Something has to keep the two rails of a folding ball ramp from sliding outward off their common pin. One goes on each end.

- The pin is plain stainless steel, 2 mm in diameter, with a 0.3 mm chamfer. About 11 mm of it is free beyond the rail's wall.
- The retainer sits partly inside the rail, in a pocket 6.1 mm high and 3.2 mm deep with the pin in its middle. The rail turns round it and must not bind.
- Leave at least 3 mm of bare pin at the end.
- The sideways force is only what handling gives.
- Pupils fit and remove it with their fingers, more than once, and must not mark the pin.
- We need 6,000 a year, as cheaply as possible.

A short piece of soft tube does the whole job and needs no mould, groove or tool. Silicone stays elastic when it is kept stretched, so it can come off and go on again.

I use stock tube of 4.8 mm outside and 1.6 mm inside. On the 2 mm pin the bore is stretched by a quarter, which gives the grip, and the pin's chamfer opens it. Stretched, it leaves about 0.6 mm above and below in the 6.1 mm pocket, so the rail can turn past it.

The length is 6 mm. That gives the grip some area and lets the tube stand out of the pocket, where fingers can reach it. About 4 mm of the pin stays bare. The ends are cut square and need no further work.

The model, in build123d:

```python
"""Collar."""

from build123d import *

COLLAR_D, COLLAR_BORE, COLLAR_L = 4.8, 1.6, 6  # silicone tube 1/16 x 3/16 inch
ON_BASE = (Align.CENTER, Align.CENTER, Align.MIN)

with BuildPart() as collar:
    Cylinder(COLLAR_D / 2, COLLAR_L, align=ON_BASE)
    Hole(COLLAR_BORE / 2)

result = collar.part
```
